An inductive probe reads a turning commutator from below. Its holder slides along the work to reach the right track and is then locked. Datum: probe axis at x 0, y 0; z 0 is the top of the ledge that it slides on.

- Probe: 8 h6 stem, vertical, 0.7 N of spring force; too tight a clamp jams it.
- Ledge: x -39 to 7, y 15 to 29, with a groove along x at y 22, 8 wide and 2.5 deep.
- Lock: M4 screw from above at x -7, y 22, into a nut held in the ledge.
- Travel: x -26 to +4. At +4 a fixed plate stands 9 mm from the probe axis on the +x side; the -x side is open for keys.
- Cable anchor: on the plane y 30, two M3 screws at x -13, z 3 and 13.
- The armature turns above; stay below z 20.
- Quantity: 60 a year.

What counts here is that the probe stays upright wherever the holder is locked. The body is therefore as long as the ledge, 46 mm, and a tenon 7.9 wide and 2 high runs in the groove. At the far end of travel 20 mm still rests on the ledge, with the lock screw over it.

It is milled from C45 and nickelled. The body is 16 high, which gives the stem 15.5 mm of H7 bore under a small chamfer. A 1 mm slit runs from the bore to the back, and an M4 screw closes it. Its head is sunk 10 mm into the open left side, since the plate on the right leaves no room for a key. Beside the bore 3 mm of wall remains as the hinge, so 0.3 N m on the screw is the limit.

The right face is 7 mm from the probe axis and clears the fixed plate by 2 mm. Two M3 threads in the back take the cable anchor, so a pull on the cable goes into the body.

The part in FreeCAD (millimetres):

```python
"""Probe holder. Clamps the probe's stem; its tenon runs in the ledge's groove, and one screw from above locks it there.

x and y count from the probe's axis, as in the brief; the top of the ledge, z 0 there, is z 85 here.
"""

import math
import FreeCAD as App
import Part
from FreeCAD import Vector

X, Y, Z = Vector(1, 0, 0), Vector(0, 1, 0), Vector(0, 0, 1)
RIGHT = 1
DRILL_POINT = 140
CARRIAGE_X = {RIGHT: 64}
CARRIAGE_W = 40
GUIDE_PLAY = 0.1
V_FACE_X = {RIGHT: CARRIAGE_X[RIGHT] - CARRIAGE_W / 2}
STAGE_PLATE_T = 10
STAGE_X = V_FACE_X[RIGHT] - STAGE_PLATE_T
STAGE_T = 26
SLIDER_Z = (60, 101)
BRACKET_SINK = 10
PROBE_X = 31
PROBE_D = 8
BRACKET_T = 16
BRACKET_BEVEL = 3
SLIT = 1
BRACKET_X = STAGE_X - STAGE_T - BRACKET_T - PROBE_X  # the holder's left face, from the probe's axis
BRACKET_END = 7
LEDGE_Z = (72, 85)
HOLDER_FRONT, HOLDER_BACK, PROBE_CLAMP = -8, 30, (10, 93)
HOLDER_LOCK_X = -7
HOLDER_LOCK_Y = 22
TENON_W = 8
TENON_H = 2
PROBE_ANCHOR_SCREWS = ((-13, 88), (-13, 98))
ANCHOR_THREAD_L = 6
PITCH = {3: 0.5, 4: 0.7, 5: 0.8, 6: 1, 8: 1.25, 16: 2}
CLEAR = {3: 3.4, 4: 4.5, 5: 5.5, 6: 6.6, 8: 9}
COUNTERBORE = {3: 6.5, 4: 8, 5: 10, 6: 11, 8: 14}


def both_ways(size):
    return (-size / 2, size / 2)


def block(xs, ys, zs):
    spans = (xs, ys, zs)
    return Part.makeBox(*(span[1] - span[0] for span in spans), Vector(*(span[0] for span in spans)))


def bore(point, way, diameter, depth):
    return Part.makeCylinder(diameter / 2, depth, point, way)


def drilled(point, way, diameter, depth):
    """A blind hole that ends in the drill's point."""
    tip = diameter / 2 / math.tan(math.radians(DRILL_POINT / 2))
    return [
        bore(point, way, diameter, depth),
        Part.makeCone(diameter / 2, 0, tip, point + way * depth, way),
    ]


def core_hole(thread):
    return round(thread - PITCH[thread] + 0.01, 1)


def tapped(point, way, thread, depth):
    """A blind thread, with its core hole three pitches deeper."""
    return drilled(point, way, core_hole(thread), depth + 3 * PITCH[thread]) + [bore(point, way, thread, depth)]


def counterbored(point, way, thread, sink, depth):
    return [bore(point, way, CLEAR[thread], depth), bore(point, way, COUNTERBORE[thread], sink)]


def countersink(point, way, diameter):
    return Part.makeCone(diameter / 2, 0, diameter / 2, point, way)


def along_ledge(width):
    """The span in y of a strip on the ledge's middle line."""
    return [HOLDER_LOCK_Y + y for y in both_ways(width)]


sole, top = LEDGE_Z[1], SLIDER_Z[1]
holder = block((BRACKET_X, BRACKET_END), (HOLDER_FRONT, HOLDER_BACK), (sole, top))
bevelled = [
    e for e in holder.Edges
    if abs(e.CenterOfMass.x - BRACKET_X) < 1e-6 and abs(e.CenterOfMass.z - top) < 1e-6
]
holder = holder.makeChamfer(BRACKET_BEVEL, bevelled)
tenon = block((BRACKET_X, BRACKET_END), along_ledge(TENON_W - GUIDE_PLAY), (sole - TENON_H, sole))
holder = holder.fuse(tenon).removeSplitter()

cuts = [
    bore(Vector(0, 0, top), -Z, PROBE_D, top - sole),  # 8 H7 for the probe's stem
    countersink(Vector(0, 0, top), -Z, PROBE_D + 1),
    bore(Vector(HOLDER_LOCK_X, HOLDER_LOCK_Y, top), -Z, CLEAR[4], top - sole + TENON_H),
    block(both_ways(SLIT), (0, HOLDER_BACK), SLIDER_Z),
]
cuts += counterbored(Vector(BRACKET_X, *PROBE_CLAMP), X, 4, BRACKET_SINK, -BRACKET_X)  # the key comes from the open side; 0.3 N m at most
cuts.append(bore(Vector(0, *PROBE_CLAMP), X, 4, BRACKET_END))
for x, z in PROBE_ANCHOR_SCREWS:
    cuts += tapped(Vector(x, HOLDER_BACK, z), -Y, 3, ANCHOR_THREAD_L)
for tool in cuts:
    holder = holder.cut(tool)

result = holder.removeSplitter()
Part.show(result)
```
